- Covers the back of a robot's hand, over a circuit board and its cables. Left and right hands are mirror images.
- Datum: wrist axis; distances along the hand toward the fingers, across it, and up toward its back.
- Palm: 80 mm wide, its back face 21 mm up. Screw holes of 1.7 mm lie in that face 94 along and 19 to each side. There is one more in each edge of the palm, 32.5 along and 2 up. The back face's side edges are bevelled, 6 mm across and 6 down, or 13 down as far as 37 along.
- Wrist drive: 20 mm radius about the axis.
- Forearm's guard: reaches over the hand's back as far as 36 along. With the hand in line with the forearm, its lower edge slopes from 25 up at 19 along to 35 up at 36 along. The guard is 64 mm wide as far as 9 along and narrows to 26 at its end. The hand turns 3 degrees further toward its back, and swings 45 degrees to each side under the guard.
- Fingers begin 126 along.
- The thumb's lead leaves one edge 48 along and up to 10 up; the thumb turns at that edge on lugs from 59 to 92 along, and its base stands beside the edge from 41.5 along, less than 4 up.
- Knocks only; removable for service. Indoors.
- 100 a year.

The thumb sits on opposite edges of the two hands. I leave both edges open, so that one symmetrical cover fits either hand.

It is printed in PA12 with a 2.4 mm wall and painted. The back stands up to 33.5 mm above the axis, which leaves about 10 mm over the palm for plugs and cables. Along the hand it runs from 28 to 123 mm. That clears the wrist drive by 8 mm and the fingers by about 3. Toward the wrist the back draws in to 25 mm, which leaves almost 2 mm under the forearm's guard when the hand is turned fully toward its back but not swung to the side. Swung as well, the cover strikes the guard's rim: at about 10 degrees there, and at about 20 with the hand in line with the forearm. Only with the hand turned 7 degrees or more from that line toward its palm does the cover pass under the rim through the whole 45. The controller must therefore hold the swing to 5 degrees until the hand is turned that far.

Only a band near the wrist, up to 41 mm along, wraps round the edges. Beyond it the side edge rises from 11 to 20 mm up, above the thumb's lead. The band ends only 0.5 mm short of the thumb's base: run the thumb through its swing once the cover is on, and file the band's end if it rubs.

Two screws go into the palm's back through posts, and one into each edge through the band. The band's screws stop the wrist end from lifting. Their heads lie in 4.8 mm counterbores, on about 2 mm of material.

CAD program (FreeCAD, mm):

```python
"""Hand cover. The origin lies on the wrist axis; x points up toward the hand's back, y across it, and the fingers lie toward -z."""

import math
import FreeCAD as App
import Part
from FreeCAD import Vector

WALL = 2.4
PALM_SIDE, HAND_SIDE_LINE = -10, [(-12, -41), (11, -41), (20, -124), (-12, -124)]  # how far the back of the hand wraps round; where it leaves the palm bare
SIDE_LINE_RADIUS = 2  # at the second corner of the side line
HAND_ROWS = [(-123, 43.5, 33), (-80, 44, 33.5), (-45, 44, 32), (-34, 43.5, 29), (-28, 43, 25)]  # z, half the width, x of the back
POWER = 5.5  # of the outline: 2 an ellipse, 3 full, 6 nearly square
POST_FLOOR = 2
PALM_HALF = 40
PALM_BACK = 21
HAND_COVER_SCREWS = [(-19, -94), (19, -94)]
HAND_BAND_SCREW, HAND_BAND_SEAT = (2, -32.5), 41.8  # x, z of the screw through the cover's band on each edge of the hand, and y under its head
X, Y = Vector(1, 0, 0), Vector(0, 1, 0)
FAR = 260  # well past the cover


def spline(points, start, end):
    """A smooth cubic curve through the points at even parameters, with the given end tangents."""
    last = len(points) - 1
    rates, pulls = [0.0], [start]
    for i in range(1, last):
        rate = 1 / (4 - rates[-1])
        pulls.append(((points[i + 1] - points[i - 1]) * 3 - pulls[-1]) * rate)
        rates.append(rate)
    slopes = [end]
    for i in reversed(range(last)):
        slopes = [pulls[i] - slopes[0] * rates[i]] + slopes
    poles = [points[0], points[0] + start * (1 / 3)]
    for i in range(1, last):
        poles.append((points[i] + slopes[i] * (1 / 3)) * 2 - (points[i + 1] - slopes[i + 1] * (1 / 3)))
    poles += [points[-1] - end * (1 / 3), points[-1]]
    curve = Part.BSplineCurve()
    curve.buildFromPolesMultsKnots(poles, [4] + [1] * (last - 1) + [4], [float(k) for k in range(last + 1)], False, 3)
    return curve


def section(z, half, x, mid):
    """The outline across Z at z: half the width to each side at x = mid, and rising to x."""
    high, fine = x - mid, []
    for k in range(401):
        t = k * math.pi / 400
        rise = math.sin(t) ** (2 / POWER) if 0 < k < 400 else 0
        across = math.copysign(abs(math.cos(t)) ** (2 / POWER), math.cos(t))
        fine.append(Vector(mid + high * rise, -half * across, z))
    run = [0.0]
    for a, b in zip(fine, fine[1:]):
        run.append(run[-1] + (b - a).Length)
    step = run[-1] / 12
    points, i = [fine[0]], 0
    for k in range(1, 12):
        s = k * step
        while run[i + 1] <= s:
            i += 1
        points.append(fine[i] + (fine[i + 1] - fine[i]) * ((s - run[i]) / (run[i + 1] - run[i])))
    points.append(fine[-1])
    arch = spline(points, X * step, X * -step)
    return Part.Wire([arch.toShape(), Part.LineSegment(fine[-1], fine[0]).toShape()])


def even(rows):
    """Rows at even steps, on curves that pass through the given ones and never overshoot them."""
    steps = [math.hypot(b[0] - a[0], max(abs(v - u) for u, v in zip(a[1:], b[1:]))) for a, b in zip(rows, rows[1:])]
    rates = [[(v - u) / h for u, v in zip(a, b)] for a, b, h in zip(rows, rows[1:], steps)]
    slopes = [rates[0], *([2 * p * q / (p + q) if p * q > 0 else 0 for p, q in zip(a, b)] for a, b in zip(rates, rates[1:])), rates[-1]]
    out, count = [], 12
    for i in range(count):
        s, k = i * sum(steps) / (count - 1), 0
        while k < len(steps) - 1 and s > steps[k]:
            s, k = s - steps[k], k + 1
        t, h = s / steps[k], steps[k]
        out.append([(1 + 2 * t) * (1 - t) ** 2 * a + t * (1 - t) ** 2 * h * p + t * t * (3 - 2 * t) * b + t * t * (t - 1) * h * q for a, b, p, q in zip(rows[k], rows[k + 1], slopes[k], slopes[k + 1])])
    return out


def sunk(rows, depth):
    """The rows of the surface that lies depth under the skin. It runs past the open ends."""
    out = []
    for k, (z, half, x) in enumerate(rows):
        a, b = rows[max(k - 1, 0)], rows[min(k + 1, len(rows) - 1)]
        side, back = [-(b[i] - a[i]) / (b[0] - a[0]) for i in (1, 2)]
        lean = (2 * side + back) / 4
        shift = -depth * lean / math.hypot(1, lean) * lean ** 2 / (1 + lean ** 2) if 0 < k < len(rows) - 1 else 0
        out.append([z + shift, half - depth * math.hypot(1, side) - side * shift, x - depth * math.hypot(1, back) - back * shift])
    out[0][0] = rows[0][0] - 0.1 * depth
    out[-1][0] = rows[-1][0] + 0.1 * depth
    return out


def body(rows, depth=0.0):
    """A smooth solid through the rows, or the one that lies depth under it. An inner one reaches past the parting."""
    rows = even(rows)
    if depth:
        rows = sunk(rows, depth)
    return Part.makeLoft([section(*r, PALM_SIDE - 0.2 * depth) for r in rows], True, False, False, 8)


def back_pins(start, d):
    """Cylinders on the back's screws, from x = start outward."""
    return [Part.makeCylinder(d / 2, FAR - start, Vector(start, y, z), X) for y, z in HAND_COVER_SCREWS]


def band_pins(start, d):
    """Cylinders on the band's screws, from y = start outward on each side."""
    x, z = HAND_BAND_SCREW
    return [Part.makeCylinder(d / 2, FAR - start, Vector(x, side * start, z), Y * side) for side in (1, -1)]


cavity = body(HAND_ROWS, WALL)
for post in back_pins(PALM_BACK, 7) + band_pins(PALM_HALF, 7):
    cavity = cavity.cut(post)
cover = body(HAND_ROWS).cut(cavity)

corners = [Vector(x, -FAR, z) for x, z in HAND_SIDE_LINE]
bare = Part.Face(Part.makePolygon(corners + corners[:1])).extrude(Y * (2 * FAR))
corner = Vector(HAND_SIDE_LINE[1][0], 0, HAND_SIDE_LINE[1][1])
bare = bare.makeFillet(SIDE_LINE_RADIUS, [e for e in bare.Edges if (e.CenterOfMass - corner).Length < 0.01])
cover = cover.cut(bare)

for hole in back_pins(PALM_BACK, 2.5) + back_pins(PALM_BACK + POST_FLOOR, 4.8):
    cover = cover.cut(hole)
x, z = HAND_BAND_SCREW
cover = cover.cut(Part.makeCylinder(2.5 / 2, 2 * FAR, Vector(x, -FAR, z), Y))
for seat in band_pins(HAND_BAND_SEAT, 4.8):
    cover = cover.cut(seat)

result = cover
Part.show(result)
```
